- Second worm of a turntable's reducer. It drives a bronze wheel and must hold it when the motor is off.
- Datum: middle of the mesh, z along the worm.
- Wheel: 41 teeth, module 5, outside 219, centre distance 135, ratio 41:1.
- Two taper bearings 30209, bore 45 and 20.75 wide: inner rings seat outward from z ±90. The worm goes in through their 85 housing bore.
- Oil seal for a 45 shaft, at z 161 to 169, pushed on from the long end.
- Driving wheel: bore 35, hub from z 188 to 232, key 10 x 8 x 36.
- Ball bearing 6206, bore 30, from z 232 to 248, with a 30 mm circlip behind it.
- Load: 40 N m at 138 rpm, 60 N m at peak; axial thrust up to 13 kN, both ways.
- Runs in an oil bath. 60 a year.

Holding the wheel decides the thread. One start at these centres gives a pitch diameter of 64.4 and a lead angle of 4.5°, so the worm stays put while friction is above tan 4.5° x cos 20° = 0.074. Oiled bronze on steel gives about 0.1 at rest, so a standing wheel is held. Once moving it gives only about 0.06, as 60 N m for 13 kN of thrust shows, so shaking can let a loaded wheel creep. It must hold then too, which this worm alone does not ensure, so the motor needs a brake.

The thread is 74.4 outside and passes the 85 bore. It is 100 long because the wheel's rim crosses the thread's tip line over about 98.

31CrMoV9 is turned and threaded in the tempered state, then nitrided. With no quench there is little distortion, so the flanks need only polishing.

Shoulders of 52 at z ±90 take the thrust from the taper bearings. Beyond them the long end steps down, 45, 35, 30, so each part on it slides on from that end. The 35 seat stops 0.5 short of the hub's end, so bearing and circlip hold the hub against its shoulder. A cone at z 188 leads the seal's lip on.

CAD program (CadQuery, mm):

```python
"""Main worm. About the middle of its thread; its long end carries the first wheel."""

from math import asin, atan, cos, degrees, pi, radians, tan
import cadquery as cq

PRESSURE_ANGLE = 20
MAIN_A = 135
MAIN_M = 5
MAIN_STARTS = 1
MAIN_TEETH = 41
MAIN_THREAD = 100
STAGE_OFFSET = 210
B30209 = (45, 85, 20.75)
B6206 = (30, 62, 16)
MID_SEAL = (45, 62, 8)
RAMP_DEPTH, RAMP_L = 2, 4  # the lead-in that a seal's lip climbs
MAIN_SPAN = 90
MAIN_NECK = 52
ROOT_DEPTH = 1.2
ROOT_R = 0.5
SMALL_HUB_BORE = 35
SMALL_HUB_L = 44
SMALL_KEY = (10, 8, 36, 5)
SLIP = 0.04
TIGHT = 0.02
LEAD_IN = 1
WORM_CLIP = (28.6, 1.6, 1.5, 3.5, 5)


def turned(profile, roots=()):
    """Revolves a profile of (diameter, height) corners; the corners in roots get a root radius."""
    body = (
        cq.Workplane("XZ")
        .polyline([(d / 2, z) for d, z in profile])
        .close()
        .revolve(360, (0, 0, 0), (0, 1, 0))
    )
    if roots:
        body = (
            body.edges("%CIRCLE")
            .filter(lambda e: any(abs(2 * e.radius() - d) < 1e-3 and abs(e.Center().z - z) < 1e-3 for d, z in roots))
            .fillet(ROOT_R)
        )
    return body


def shaft(start, steps, lead_in=LEAD_IN):
    """A shaft from (diameter, end) steps, chamfered at both ends; its shoulders have a root radius."""
    profile = [(0, start), (steps[0][0] - 2 * lead_in, start), (steps[0][0], start + lead_in)]
    roots = []
    for (before, z), (after, _) in zip(steps, steps[1:]):
        profile += [(before, z), (after, z)]
        if abs(after - before) > 3 * ROOT_R:
            roots.append((min(before, after), z))
    diameter, end = steps[-1]
    profile += [(diameter, end - lead_in), (diameter - 2 * lead_in, end), (0, end)]
    return turned(profile, roots)


def lip_ramp(diameter, z):
    """DIN 3760: the cone at the end of a seal's land over which the seal is pushed on."""
    return turned([(diameter - 2 * RAMP_DEPTH, z), (diameter, z), (diameter, z - RAMP_L)])


def keyseat(key, diameter, z, radius):
    width, height, length, depth = key
    return (
        cq.Workplane(cq.Plane((diameter / 2 - depth, 0, z), (0, 0, 1), (1, 0, 0)))
        .slot2D(length, width)
        .extrude(height)
        .faces("<X")
        .edges()
        .fillet(radius)
    )


def clip_groove(clip, z):
    diameter, width, *_ = clip
    return cq.Workplane("XY", origin=(0, 0, z)).circle(diameter).circle(diameter / 2).extrude(width)


def pitch_diameter(module, teeth, helix=0):
    return module * teeth / cos(radians(helix))


def flank_angle(helix=0):
    """The pressure angle, seen in the plane of the wheel."""
    return atan(tan(radians(PRESSURE_ANGLE)) / cos(radians(helix)))


def lead_angle(centres, module, starts, teeth):
    """The lead angle at which a worm and a wheel of a standard normal module fill their centre distance."""
    angle = 0
    for _ in range(20):
        angle = degrees(asin(starts * module / (2 * centres - pitch_diameter(module, teeth, angle))))
    return angle


def worm_thread(centres, module, teeth, length, neck):
    """The threaded length of a right-hand worm, with a groove on +x at its middle."""
    helix = lead_angle(centres, module, MAIN_STARTS, teeth)
    pitch_d = 2 * centres - pitch_diameter(module, teeth, helix)
    lead = pi * module * MAIN_STARTS / cos(radians(helix))
    root, over = ROOT_DEPTH * module, 1.1 * module

    def half(rise):
        return lead / 4 + rise * tan(flank_angle(helix))

    upper = [
        (0, length / 2 + 2),
        (neck, length / 2 + 2),
        (neck, length / 2),
        (pitch_d, length / 2),
        (pitch_d + 2 * module, length / 2 - module),
    ]
    thread = turned(upper + [(d, -z) for d, z in reversed(upper)], [(neck, length / 2), (neck, -length / 2)])

    groove = (
        cq.Workplane("XZ")
        .polyline([(pitch_d / 2 + rise, side * half(rise)) for rise, side in ((-root, -1), (over, -1), (over, 1), (-root, 1))])
        .close()
        .sweep(cq.Wire.makeHelix(lead, lead, pitch_d / 2), isFrenet=True, clean=False)
    )
    turns = int((length / 2 + half(over)) / lead) + 1
    for turn in range(-turns, turns):
        thread = thread.cut(groove.translate((0, 0, turn * lead)), clean=False)
    return thread


CIRCLIP_AT = STAGE_OFFSET + SMALL_HUB_L / 2 + B6206[2]
WORM_START = -MAIN_SPAN - 21
WORM_STEPS = [
    (B30209[0] + TIGHT, -MAIN_SPAN),
    (MAIN_NECK, MAIN_SPAN),
    (B30209[0] + TIGHT, -WORM_START),
    (MID_SEAL[0] - SLIP, STAGE_OFFSET - SMALL_HUB_L / 2),
    (SMALL_HUB_BORE - SLIP, STAGE_OFFSET + SMALL_HUB_L / 2 - 0.5),
    (B6206[0] + TIGHT / 2, CIRCLIP_AT + 6),
]

worm = (
    worm_thread(MAIN_A, MAIN_M, MAIN_TEETH, MAIN_THREAD, MAIN_NECK)
    .union(shaft(WORM_START, WORM_STEPS))
    .cut(lip_ramp(MID_SEAL[0], STAGE_OFFSET - SMALL_HUB_L / 2))
    .cut(clip_groove(WORM_CLIP, CIRCLIP_AT))
    .cut(keyseat(SMALL_KEY, SMALL_HUB_BORE, STAGE_OFFSET, ROOT_R))
)

result = worm
```
